- Job: joins two neighbouring AA cells in series at one end of a toy's battery bay. Current up to 1 A.
- Datum: the bay's floor at the foot of the end wall, midway between the two cells.
- Cells: axes 7.5 mm to either side and 7.5 mm above the floor; one shows its plus cap (5.1 mm across), the other its flat end.
- A nominal cell ends 1.85 mm from the foot of the wall. The shortest ends 0.55 mm further away, the longest 0.1 mm nearer.
- The end wall leans back 1° and can support the piece.
- The floor is 1.3 mm thick, with a slot of 2.96 × 0.32 mm along the foot of the wall, centred on the datum.
- Room: 15 mm to either side, 15.5 mm above the floor.
- Parents change the cells by hand.
- 400,000 a year.

The contact must follow 0.65 mm of variation in cell length and stay put when cells are pulled out. I stamp it from 0.2 mm spring steel strip, nickel-plated, in one piece.

A plate of 26 × 14.9 mm leans on the end wall. A tongue 4.5 mm wide and 7.8 mm long is lanced out for each cell and bent about 22°. Its tip meets the cell some 2 mm from the axis, inside the plus cap.

A nominal cell presses the tongue back 1.27 mm. With its root clamped, its rate would be 200,000 × 4.5 × 0.2³/(4 × 7.8³) = 3.8 N/mm. But the wall only backs the plate. The 7.3 mm of plate beside each tongue bends with it, which leaves 3.8 × 7.3/(7.3 + 4.5) = 2.35 N/mm, and the 1.5 mm strip above it twists, which leaves about 1.8 N/mm. So it pushes with 2.3 N. The longest cell presses it back 1.37 mm, which makes 2.5 N and a bending stress of 6 × 2.5 × 7.8/(4.5 × 0.2²) = 650 MPa. Soft brass would stay bent, so the strip is hardened, and bears that.

The shortest cell sets the bend, since a nickel contact wants about 1 N. It presses the tongue back 0.72 mm and gets 1.3 N; with a bend of 19.5° it would get 0.7 N, which is 0.3 N too little. A cell slides toward the weaker of its two contacts, so I ask the designer of the single-cell end contacts for the same 22° (tongue_press = 1.2).

A 3 mm tang goes through the slot, and its barbs, 3.6 mm across, catch behind the floor.

The part in CadQuery (millimetres):

```python
"""Bridge contact. It is drawn lying flat, with its origin at the datum: x runs along the foot of the wall, y up from the bay's floor, and z from the wall toward the cells."""

import math
import cadquery as cq

wall = 1.3
fit = 0.1  # a side, between pieces that stay put
cell_long = 50.3
cell_pitch = 15
bay_half = 27
bay_draft = 1
strip, contact_wide, contact_high, tongue_wide, tongue_long, tongue_root, tongue_bend_r = 0.2, 11, 14.9, 4.5, 7.8, 13.4, 1
tang_wide, tang_long, tang_barb, tongue_slit, contact_corner, strip_k = 3, 5, 0.3, 0.6, 0.8, 0.45
tongue_press = 1.2  # at each end of a cell; the bend's radius adds 0.07, so that the shortest LR6 of 49.2 is still pressed by 0.7


def slope(degrees):
    return math.tan(math.radians(degrees))


def polar(r, degrees, centre=(0, 0)):
    return centre[0] + r * math.cos(math.radians(degrees)), centre[1] + r * math.sin(math.radians(degrees))


def both(half):
    """An outline from its right half, mirrored about its second axis."""
    return half + [(-p[0], *p[1:]) for p in half[::-1] if p[0]]


contact_x = bay_half - 0.04  # the plate's back at the floor; it leans with the end wall, which backs it
tongue_lift = contact_x + (tongue_root - tongue_long) * slope(bay_draft) - cell_long / 2 - strip
tongue_angle = math.degrees(math.asin((tongue_lift + tongue_press) / tongue_long))
tongue_flat = tongue_long + math.radians(tongue_angle) * (tongue_bend_r + strip_k * strip)
tang_side = [(tang_wide / 2 - tang_barb, -tang_long), (tang_wide / 2 + tang_barb, -wall - fit), (tang_wide / 2, -wall - fit), (tang_wide / 2, 0)]


def tongue_places(cells):
    return [cell_pitch * (k - (cells - 1) / 2) for k in range(cells)]


cells = 2

wide, r = contact_wide + (cells - 1) * cell_pitch, tongue_bend_r
centre = (tongue_root, strip + r)
inner, outer = ([polar(radius, 270 - tongue_angle * k / 2, centre) for k in range(3)] for radius in (r, r + strip))
tips = [polar(tongue_long, 180 - tongue_angle, side[2]) for side in (inner, outer)]

tang = cq.Workplane("XY").polyline(both([(0, -tang_long), *tang_side, (0, 0)])).close().extrude(strip)
window_high = tongue_flat + tongue_slit
windows = (
    cq.Workplane("XY")
    .pushPoints([(x, tongue_root - window_high / 2) for x in tongue_places(cells)])
    .rect(tongue_wide + 2 * tongue_slit, window_high)
    .extrude(strip)
)
plate = (
    cq.Workplane("XY")
    .box(wide, contact_high, strip, centered=(True, False, False))
    .edges("|Z")
    .fillet(contact_corner)
    .union(tang)
    .cut(windows)
)
for x in tongue_places(cells):
    tongue = (
        cq.Workplane("YZ", origin=(x, 0, 0))
        .moveTo(*inner[0])
        .threePointArc(inner[1], inner[2])
        .lineTo(*tips[0])
        .lineTo(*tips[1])
        .lineTo(*outer[2])
        .threePointArc(outer[1], outer[0])
        .close()
        .extrude(tongue_wide / 2, both=True)
    )
    plate = plate.union(tongue)

result = plate
```
